A load wheel turns on two sealed ball bearings between two fixed plates. Something must keep it centred there without rubbing on the bearing seals.

- Fixed axle: 34.96 mm diameter.
- Distance from each bearing's outer face to the plate beside it: 8.0 mm when the wheel is centred.
- Bearing inner ring: 35 mm bore, about 46.8 mm outside. The seal and the turning outer ring lie beyond that.
- The wheel is put between the plates from one side with everything in place, and then the axle is pushed through.
- Side force in a turn: 5 kN.
- Wet floors are rare; grease is present.
- Quantity: 400 a year, one at each side of both wheels.

Only the inner ring stands still, so the part must touch that and nothing else of the bearing. A plain ring does it, 44 mm outside, which stays 1.4 mm inside the edge of the inner ring all round. The bore is 35.3 mm, so the axle passes through without having to line the ring up exactly.

The ring is turned 8.6 mm long and faced to suit its place. In a space of 8.0 mm it ends up 7.6 mm long, and two rings leave the wheel 0.8 mm of total end play. That is little enough to keep it in place, but too little for rings of one fixed length between plates as welded. Their gap is 144 mm, give or take an ordinary 2 mm, and the wheel with two 7.6 mm rings measures 143.2 mm, so at worst it would be 1.2 mm too wide to go in. So once the plates are welded and painted, each ring is faced to 0.4 mm less than the space measured beside its bearing with the wheel centred. That takes it to 6.6 mm in the narrowest gap and leaves the full 8.6 mm in the widest.

The 5 kN side force presses on the 467 mm² between the chamfers, about 11 MPa, so plain C45 is ample. The ring is turned from tube, parted off and faced. Edges have 0.3 mm chamfers so that they neither scrape the axle nor stand proud on a burr; the end that is faced on fitting is chamfered again.

The part in OpenSCAD (millimetres):

```openscad
// Axle spacer.

$fn = 192;

AXLE_D = 35;

AXLE_SPACER = 8.6; // as turned; on fitting it is faced to 0.4 less than the space measured beside its bearing
bore = AXLE_D + 0.3;
outside = 44;
length = AXLE_SPACER;
edge = 0.3;

a = bore / 2;
b = outside / 2;

rotate_extrude()
    polygon([
        [a + edge, 0], [b - edge, 0],
        [b, edge], [b, length - edge],
        [b - edge, length], [a + edge, length],
        [a, length - edge], [a, edge]
    ]);
```
